One piece is to hold a motor's rear bearing in its seat and centre the encoder behind it. In mm; z = 0 lies 2 behind the bearing's outer ring and rises rearward, y is up, angles count from x.

- Bearing: outer ring Ø40, in a bore of Ø40 that ends at z = -0.2. It pushes rearward with 240 N and must be clamped without play.
- M4 threads in the bearing's hub, radius 25.5, at 30°, 150°, 270°.
- Encoder: flange Ø58 x 2, front face at z = 5. It is turned to its angle, then held by three claws, each 3 thick and 10.4 long, with M3 screws on radius 32.5 at 0°, 120°, 240°.
- Shaft parts inside turn within Ø24.
- Leads and a duct, 13 wide, pass at the top from y = 29 outward.
- Surrounding room: Ø76.
- Dry, up to 100 °C; 12,000 yearly.

Both jobs are round and share an axis, so one turned ring does them. It is free-cutting steel 11SMnPb30 from thick tube, blackened. Steel also gives the small M3 threads strength.

A nose of 39.96 mm enters the bearing's bore and centres the ring. It is 2 mm long, while the hub ends 0.2 below the ring, so the screws press on the bearing and not on the hub. Three countersunk M4 screws share 240 N, 80 each.

At the rear, a recess of 58.04 mm centres the encoder's flange on a floor at z = 5. The ring is 7 mm thick, so its outer lip stands level with the flange's back. The rim between them is 0.5 lower. Each claw bridges from lip to flange and presses on both.

M4 heads lie sunk below the floor, clear of the encoder. A notch 14.5 mm wide, from y = 28.5 outward, lets duct and leads past.

The model, in CadQuery:

```python
"""Clamp ring. Its nose is centred in the bearing's seat and clamps the outer ring; its recess centres the encoder."""

import math
import cadquery as cq

SHIELD_AT = 200
FINE_PLAY = 0.04  # of the nose in the bearing's seat, and of the encoder in the recess
LEAD_IN = 0.4
CLEAR = {2.5: 2.9, 3: 3.4, 4: 4.5, 5: 5.5}  # clearance holes by thread
SINK_D = {3: 6.9, 4: 9.2}  # countersinks by thread
REAR_BEARING = (17, 40, 12, 24.4)  # 6203
REAR_BEARING_AT = 203
REAR_BEARING_END = REAR_BEARING_AT + REAR_BEARING[2]
REAR_HUB_END = 16.8
REAR_LIP_D = 35
CLAMP_R = 25.5
CLAMP_START = 30
WINDOW_W = 14.5
RING_NOTCH_Y = 28.5
RING_D, RING_T = 72, 7
RING_GAP = 0.2  # under the ring, so that its nose bears on the bearing
RING_LIP_D, RING_RELIEF = 69.2, 0.5  # a claw bridges from this lip to the encoder's flange
RING_NOSE_D = REAR_BEARING[1] - FINE_PLAY
RING_AT = SHIELD_AT + REAR_HUB_END + RING_GAP
RING_NOSE = RING_AT - REAR_BEARING_END
RING_FREE_D = 10.5  # lets the heads past the rim
ENCODER_D = 58
ENCODER_FLANGE_T = 2
CLAW_R = 32.5


def polar(r, angle):
    return (r * math.cos(math.radians(angle)), r * math.sin(math.radians(angle)))


def circle_of(r, count, start=0):
    return [polar(r, start + 360 * k / count) for k in range(count)]


CLAMP_SPOTS = circle_of(CLAMP_R, 3, CLAMP_START)
CLAW_SPOTS = circle_of(CLAW_R, 3)

bore, nose, outside, recess, floor = REAR_LIP_D / 2, RING_NOSE_D / 2, RING_D / 2, (ENCODER_D + FINE_PLAY) / 2, RING_T - ENCODER_FLANGE_T
lip, rim = RING_LIP_D / 2, RING_T - RING_RELIEF

part = (
    cq.Workplane("XZ")
    .polyline([(bore, -RING_NOSE), (nose - LEAD_IN, -RING_NOSE), (nose, LEAD_IN - RING_NOSE), (nose, 0), (outside, 0), (outside, RING_T), (lip, RING_T), (lip, rim),
               (recess + LEAD_IN, rim), (recess, rim - LEAD_IN), (recess, floor), (bore, floor)])
    .close()
    .revolve(360, (0, 0), (0, 1))
)
heads = cq.Workplane("XY", origin=(0, 0, floor)).pushPoints(CLAMP_SPOTS).circle(RING_FREE_D / 2).extrude(RING_T)
part = (
    part.cut(heads)
    .copyWorkplane(cq.Workplane("XY", origin=(0, 0, floor)))
    .pushPoints(CLAMP_SPOTS)
    .cskHole(CLEAR[4], SINK_D[4], 90)
    .copyWorkplane(cq.Workplane("XY", origin=(0, 0, RING_T)))
    .pushPoints(CLAW_SPOTS)
    .hole(3)
)
# lets the duct and the leads past
notch = cq.Workplane("XY", origin=(0, RING_NOTCH_Y, 0)).box(WINDOW_W, outside, RING_T, centered=(True, False, False))

result = part.cut(notch)
```
